- Wipes the floor under the tail of a robot vacuum
- Datum: floor under the robot's middle; y to the tail, z up, mm
- Holder above it: flat underside at z 3 from y 81 back to about y 128; its outline follows the body, a superellipse of half width 123.3, 128 behind and exponent 3.5
- Ahead of y 81 the underside turns up by 30° on a 6 radius, then runs straight for 4
- The holder floats and presses with its own weight only
- Must ride onto a 3 mm square step, going forward
- Comes off by hand for washing and goes back on hook tape
- 50,000 a year with the robots, spares extra

The cloth fills the 3 mm between holder and floor, so it is 3 mm microfibre felt. The outline is cut on a steel-rule die, and the front edge is then pressed up over a hot form.

It stands about 2 mm outside the holder at the tail and at the sides of the flat part. There the soft edge touches skirting and furniture before the holder does, and gives a finger something to peel. Along the ramp the holder widens toward the front and the cloth does not, so the margin shrinks. Where the two meet, the holder's front corners stand about 1 mm outside the rounded corners of the cloth. The cloth's lower edge reaches further forward and still covers them seen from above, but only by 117.7 − 117.5 = 0.2 mm, so the holder touches too as soon as the felt gives.

In front the cloth follows the 30° turn and runs straight for 5 mm, 1 mm past the holder. Its lower edge ends at 9 − 9 cos 30° + 5 sin 30° = 3.7 mm above the floor, so a 3 mm step meets the ramp and not a blunt edge. The front corners have a 4 mm radius.

The tail edge is left flat and may catch when the robot reverses over a step.

The part in CadQuery (millimetres):

```python
"""Mop cloth."""

import math
import cadquery as cq

BODY = (123.3, 129.3, 128, 3.25, 3.5)
STATIONS = 48
MOP_Z = 3
CLOTH_EDGE = 2
RAMP_Y, RAMP_R, RAMP_L, RAMP_ANGLE = 81, 6, 4, 30  # its front edge rides up onto floor strips


def polar(r, angle):
    return r * math.cos(math.radians(angle)), r * math.sin(math.radians(angle))


def stations(plan, inset=0, seam=90):
    """Points all round a plan, which is a superellipse."""
    half, ahead, behind, full_ahead, full_behind = plan
    points = []
    for k in range(STATIONS):
        c, s = polar(1, seam + 360 * k / STATIONS)
        length, full = (behind, full_behind) if s > 0 else (ahead, full_ahead)
        r = (abs(c) ** full + abs(s) ** full) ** (-1 / full)
        points.append(((half - inset) * r * c, (length - inset) * r * s))
    return points


# The cloth's flat part
flat = (
    cq.Workplane("XY")
    .spline(
        stations(BODY, -CLOTH_EDGE, -90),
        periodic=True,
        parameters=list(range(STATIONS + 1)),
        makeWire=True,
    )
    .extrude(MOP_Z)
    .intersect(
        cq.Workplane("XY", origin=(0, RAMP_Y, 0)).box(400, 200, 100, centered=(True, False, True))
    )
)
half = flat.vertices(">X").val().X
bend_z = MOP_Z + RAMP_R

# The bend up onto the ramp
bend = (
    cq.Workplane("XZ", origin=(0, RAMP_Y, 0))
    .rect(2 * half, MOP_Z)
    .extrude(1, combine=False)
    .faces(">Y")
    .wires()
    .translate((0, 0, MOP_Z / 2))
    .toPending()
    .revolve(RAMP_ANGLE, (0, bend_z), (-1, bend_z), combine=False)
) if False else (
    cq.Workplane("XZ", origin=(0, RAMP_Y, 0))
    .polyline([(-half, 0), (half, 0), (half, MOP_Z), (-half, MOP_Z)])
    .close()
    .revolve(RAMP_ANGLE, (0, bend_z, 0), (-1, bend_z, 0))
)

# The flap that lies on the ramp
flap = (
    cq.Workplane("XY", origin=(0, RAMP_Y - RAMP_L - 1, 0))
    .box(2 * half, RAMP_L + 1, MOP_Z, centered=(True, False, False))
    .edges("|Z and <Y")
    .fillet(4)
    .rotate((0, RAMP_Y, bend_z), (-1, RAMP_Y, bend_z), RAMP_ANGLE)
)

result = flat.union(bend).union(flap)
```
